At the bottom of each well in a DNA filter plate, something must hold down two felt discs, 1.3 mm thick together, that lie in a recess 7.2 mm across and 1.0 mm deep. Measured up from the shoulder at the top of that recess, the polypropylene well has a band of 7.7 mm bore (limits 0/+0.12) that narrows to 7.6 mm at 0 and at 2.0 mm, over flanks 0.2 mm high; above this lip the bore widens to 8.2 mm near the mouth, the only way in. The part must press the discs' rim flush with the shoulder over at least 0.4 mm of width, leave 25 mm² open for flow, resist about 2 N of spring-back through ethanol washes and drying at 60 °C, and feed automatically, as 19.2 million are needed a year.

A plain press-fit sleeve does the job without glue or weld. It is moulded in medical polypropylene, which grows with the well at 60 °C.

The outside is 7.8 mm, 0.1 mm tight in the band. Its limits are 0/+0.12, on the same side as the band's, so a lot keeps its average grip. The height of 2 mm fills the space between shoulder and lip.

The bore is 6 mm, which leaves 28 mm² open. After its chamfer, the end face starts at 6.2 mm, so it presses the felt over 0.5 mm, then rests on the shoulder.

All four edges have chamfers 0.1 mm wide and 0.3 mm high. The outer ones lead the ring past the lip and meet the flanks. Both ends are the same, so a bowl feeder need not turn it. The mould parts where the upper chamfers begin, to keep the seam at the edge of the gripping band.

The part in CadQuery (millimetres):

```python
"""Retaining ring."""

import cadquery as cq

GRIP_D = 7.7  # parallel band that grips the ring
RING_PRESS = 0.1  # interference on the diameter
RING_D, RING_BORE, RING_HEIGHT = GRIP_D + RING_PRESS, 6, 2
RING_LEAD, RING_EASE = 0.3, 0.1  # height and width of its four chamfers

outer, inner = RING_D / 2, RING_BORE / 2

result = (
    cq.Workplane("XZ")
    .polyline(
        [
            (inner + RING_EASE, 0),
            (outer - RING_EASE, 0),
            (outer, RING_LEAD),
            (outer, RING_HEIGHT - RING_LEAD),
            (outer - RING_EASE, RING_HEIGHT),
            (inner + RING_EASE, RING_HEIGHT),
            (inner, RING_HEIGHT - RING_LEAD),
            (inner, RING_LEAD),
        ]
    )
    .close()
    .revolve(360, (0, 0), (0, 1))
)
```
